A toy's body turns on its chassis because a planet gear in the body runs round inside a fixed ring; this part is that ring. It must also let go when a child twists the body: hold the running torque of 15 mN·m with ample reserve, slip at 0.15 to 0.3 N·m, and catch again. The planet has 10 teeth of module 1.0 and its axis circles at 13.5 mm from the waist axis. The ring lies on the chassis deck, inside a wall of 24.4 mm radius and 1.8 mm height with twelve notches, 0.5 mm deep and with flanks at 30° to the rim. The body's flat underside, 2.6 mm above the deck, rides on it with less than 3.4 N. Greased, indoors; 200,000 a year.

The planet and its orbit fix the teeth: 10 + 2 × 13.5 / 1.0 = 37, cut inside a ring 2.6 mm thick.

For the slip I use the ring itself instead of added springs. Three arms are cut free in its rim, each 1.6 mm thick and 10.5 mm long to a nose that rests in a notch. To leave the notch a nose must move in by 0.5 mm. That takes 3EI/L³ × 0.5 = 3 N with acetal at 2,700 MPa, at a strain of 1.5 × 1.6 × 0.5 / 10.5² = 1.1%. Three noses on 30° flanks, with friction, then slip at about 0.2 N·m.

Acetal suits both jobs, since it springs back and slides well. It is injection moulded, flat on both faces, and gated on a flat of the rim between two arms, so no gate stub rubs on the chassis wall.

CAD program (CadQuery, mm):

```python
"""Waist race. The gearbox rides on it, and the planet runs round inside it. If the body is held or twisted, its noses click round the chassis.
The deck that it lies on is at z = 56.6."""

from math import acos, atan2, cos, degrees, pi, radians, sin, tan
import cadquery as cq

VESTIGE = 0.5
PLAY = 0.16
DECK_TOP = 56.6
TWIST = 19.5
MODULE = 0.5
SHIFT = 0.3
BACKLASH = 0.12
WAIST_TEETH = (18, 36)
PLANET_TEETH = 10
RACE_MODULE = 1.0
RACE_R = 21.3
DETENT_R, DETENT_ARC, DETENT_RIDE, DETENT_FLANK = (22.3, 23.9), 26, 0.5, 30  # three arms of 3 N each: the waist slips at 0.2 N m
NOTCH_R = (24.4, 26.0)
FLOOR_Z = 59.2
Y = cq.Vector(0, 1, 0)
Z = cq.Vector(0, 0, 1)


def polar(r, angle):
    return r * cos(radians(angle)), r * sin(radians(angle))


def slope(angle):
    return tan(radians(angle))


def level(z):
    return cq.Workplane("XY", origin=(0, 0, z))


def bearing(a, b):
    return degrees(atan2(b.y - a.y, b.x - a.x))


def meshed(driver, turn, count, follower, other):
    line = bearing(driver, follower)
    return (line + 180 + (180 + (line - turn) * count) / other) % (360 / other)


WAIST_AT, SHAFT_TURN = MODULE * sum(WAIST_TEETH) / 2, -TWIST
WAIST_TURN = meshed(cq.Vector(), SHAFT_TURN, WAIST_TEETH[0], Y * WAIST_AT, WAIST_TEETH[1])
RACE_TEETH = round(PLANET_TEETH + 2 * WAIST_AT / RACE_MODULE)
RACE_TURN = TWIST + 90 + (WAIST_TURN - 90) * PLANET_TEETH / RACE_TEETH


def corners(us, vs):
    return [(us[0], vs[0]), (us[1], vs[0]), (us[1], vs[1]), (us[0], vs[1])]


def turned(points, arc=360):
    """A body of revolution about z through (r, z)."""
    return cq.Workplane("XZ").polyline(points).close().revolve(arc, (0, 0, 0), (0, 1, 0))


def detent_nose():
    """A nose of the waist race, and the notch that it lies in."""
    tip, half = NOTCH_R[0] + DETENT_RIDE, 0.3 + (NOTCH_R[0] + DETENT_RIDE - DETENT_R[1] + 0.2) / slope(DETENT_FLANK)
    points = [(DETENT_R[1] - 0.2, -half), (tip, -0.3), (tip, 0.3), (DETENT_R[1] - 0.2, half)]
    return level(DECK_TOP).polyline(points).close().extrude(FLOOR_Z - DECK_TOP)


def teeth(count, shift, z, turn=0.0, module=MODULE):
    """Involute outline, 20 degrees, of the room within an internal gear, with a gap at the angle turn."""
    pitch, angle, (above, below, backlash) = module * count / 2, radians(20), (1.15, 0.75, -BACKLASH)
    base, tip, root = pitch * cos(angle), pitch + module * (above + shift), pitch - module * (below - shift)

    def half(r):
        roll = acos(min(base / r, 1))
        return degrees(module * (pi / 2 + 2 * shift * tan(angle) - backlash) / (2 * pitch) + tan(angle) - angle - tan(roll) + roll)

    radii = [root + (tip - root) * share for share in (0, 0.25, 0.6, 1)]
    sketch = level(z)
    for k in range(count):
        at = turn + 360 * k / count
        rise = [polar(r, at - half(r)) for r in radii]
        fall = [polar(r, at + half(r)) for r in reversed(radii)]
        sketch = sketch.lineTo(*rise[0]) if k else sketch.moveTo(*rise[0])
        sketch = sketch.spline(rise[1:], includeCurrent=True).lineTo(*fall[0]).spline(fall[1:], includeCurrent=True)
    return sketch.close()


z, past = (DECK_TOP, FLOOR_Z), 6
height = FLOOR_Z - DECK_TOP
race = level(DECK_TOP).circle(NOTCH_R[0] - PLAY / 2).extrude(height)

# a flat for the gate
flat_y = NOTCH_R[0] - VESTIGE - 0.2
flat = cq.Workplane("XY", origin=(0, flat_y, DECK_TOP)).box(2 * RACE_R, NOTCH_R[1] - flat_y, height, centered=(True, False, False))
race = race.cut(flat)

# frees an arm
gap = turned(corners((RACE_R, NOTCH_R[0]), z), arc=DETENT_ARC + past + 3).cut(turned(corners(DETENT_R, z), arc=DETENT_ARC + past))
for angle in (0, 120, 240):
    race = race.cut(gap.rotate((0, 0, 0), Z, angle))

for angle in (0, 120, 240):
    race = race.union(detent_nose().rotate((0, 0, 0), Z, DETENT_ARC + angle))

race = race.cut(teeth(RACE_TEETH, SHIFT, DECK_TOP, RACE_TURN + DETENT_ARC, RACE_MODULE).extrude(height))

result = race
```
